A quadcopter of 670 g stands and lands on four of these, one under each motor, and they also shield the tips of its arms in crashes on grass and gravel. The arm is 6 mm thick; measured outward from the motor axis, its head narrows from 8.3 mm either side of the centre line at 13 mm to a blunt point at 27.8 mm. Four M3 x 12 button-head screws on a 16 mm circle, at 45 degrees to the arm, come up through this piece, the arm and a 2 mm spacer, and need 3 mm of thread in the motor. Other parts hang 7.8 mm below the arm's lower face and must stay off the ground. We need 800 a year.

Foot and tip shield meet at the same place, so I make them one piece and let the motor screws hold it. It is printed in PA12 powder, which is tough, and which forms the sloping foot and the rim without a mould.

The screw length fixes the floor: 12 - 6 - 2 - 3 leaves 1 mm under the arm. Nylon creeps under a screw head, so the screws want thread lock and an occasional check. Below the floor a faceted foot tapers to the ground, 9 mm under the arm, which keeps the hanging parts 1.2 mm clear. Its slopes let the craft slide instead of catching. Wells of 6.2 mm leave the screw heads open to a key from below.

Round the point, a rim as tall as the arm stands 2.2 mm thick with 0.3 mm of play, so the laminate's edge does not strike first there. A cone is hollowed out under the motor's shaft.

The model, in CadQuery:

```python
"""Arm guard. A faceted skid under the motor, with a rim round the arm's point.
About the motor's axis, x outward along the arm. z = 0 is the ground; the arm's lower face lies at ARM_Z, 9 mm up."""

import math

import cadquery as cq

BASE_Z = 6
BASE_T = 3
ARM_T = 6
ARM_Z = BASE_Z + BASE_T
HEAD_CLEAR = 6.2
M3_PRINTED = 3.4
ARM_W = 11
ARM_HEAD = [(-14.2, ARM_W / 2, 3), (-12.6, 8.5, 3), (-10.5, 12.3, 3), (-5.5, 12.3, 3), (0, 9.8, 3), (5.5, 12.3, 3), (10.5, 12.3, 3), (13, 8.3, 2), (21, 6.2, 20), (27.8, 1.6, 2)]
SHAFT_RELIEF = 7
MOTOR_PCD = 16  # the 2207's "16 x 16": four M3 on a 16 mm circle
FIT = 0.3
GUARD_FLOOR, GUARD_WALL = 1, 2.2
GUARD_SCREW_Z = ARM_Z - GUARD_FLOOR
SKID_TOP = [(26, 1.5), (21, 5), (12.5, 8), (6, 9.6), (-9, 9.6), (-12.2, 6)]
SKID_FOOT = [(5, 0.8), (4.4, 2), (3.4, 3), (2, 3.4), (-1.5, 3.4), (-3, 2)]


def outline(corners, z):
    """A wire at height z through corners (x, y, radius); they are one half of it, mirrored about the x axis."""
    corners = [(*c, 0)[:3] for c in corners]
    corners = [(x, -y, r) for x, y, r in corners] + corners[::-1]
    face = cq.Face.makeFromWires(cq.Wire.makePolygon([cq.Vector(x, y, z) for x, y, _ in corners], close=True))
    for x, y, radius in corners:
        if radius:
            corner = min(face.Vertices(), key=lambda v: math.dist(v.toTuple()[:2], (x, y)))
            face = face.fillet2D(radius, [corner])
    return face.outerWire()


def plate(corners, z, height):
    """An outline extruded upward from height z."""
    return cq.Workplane("XY").add(outline(corners, z)).toPending().extrude(height)


floor_z, shoulder = GUARD_SCREW_Z, ARM_HEAD[-3][0]
inside = [(x + FIT * (k > 0), y + FIT, r) for k, (x, y, r) in enumerate([(shoulder, ARM_HEAD[-3][1], 0)] + ARM_HEAD[-2:])]
outside = [(shoulder + 0.4, inside[0][1] + GUARD_WALL, 0.8), (inside[1][0] + 1, inside[1][1] + GUARD_WALL, 20), (inside[2][0] + GUARD_WALL, inside[2][1] + 1.2, 3)]

skid = cq.Solid.makeLoft([outline(SKID_FOOT, 0), outline(SKID_TOP, floor_z)], True)
floor = plate([(*ARM_HEAD[1][:2], 0)] + ARM_HEAD[2:], floor_z, GUARD_FLOOR)

bevel = 1.5
bevelled = [(x - bevel * (k == 2), y - bevel * (1 if k < 2 else 0.5), r) for k, (x, y, r) in enumerate(outside)]
rim_base = cq.Solid.makeLoft([outline(bevelled, floor_z), outline(outside, ARM_Z)], True)
rim = plate(outside, ARM_Z, ARM_T).cut(
    plate([(shoulder - 1, inside[0][1] + 0.3, 0)] + inside[1:], ARM_Z, ARM_T)
)

guard = (
    cq.Workplane(obj=skid)
    .union(floor)
    .union(cq.Workplane(obj=rim_base))
    .union(rim)
    .faces(">Z")
    .edges()
    .chamfer(0.5)
)

guard = (
    guard.copyWorkplane(cq.Workplane("XY", origin=(0, 0, GUARD_SCREW_Z)))
    .polarArray(MOTOR_PCD / 2, 45, 360, 4)
    .circle(HEAD_CLEAR / 2)
    .cutBlind(-GUARD_SCREW_Z)
    .polarArray(MOTOR_PCD / 2, 45, 360, 4)
    .circle(M3_PRINTED / 2)
    .cutBlind(ARM_Z)
)

# hollow under the shaft
guard = guard.cut(cq.Workplane(obj=cq.Solid.makeCone(1.5, SHAFT_RELIEF / 2, 6, pnt=cq.Vector(0, 0, ARM_Z - 6))))

result = guard
```
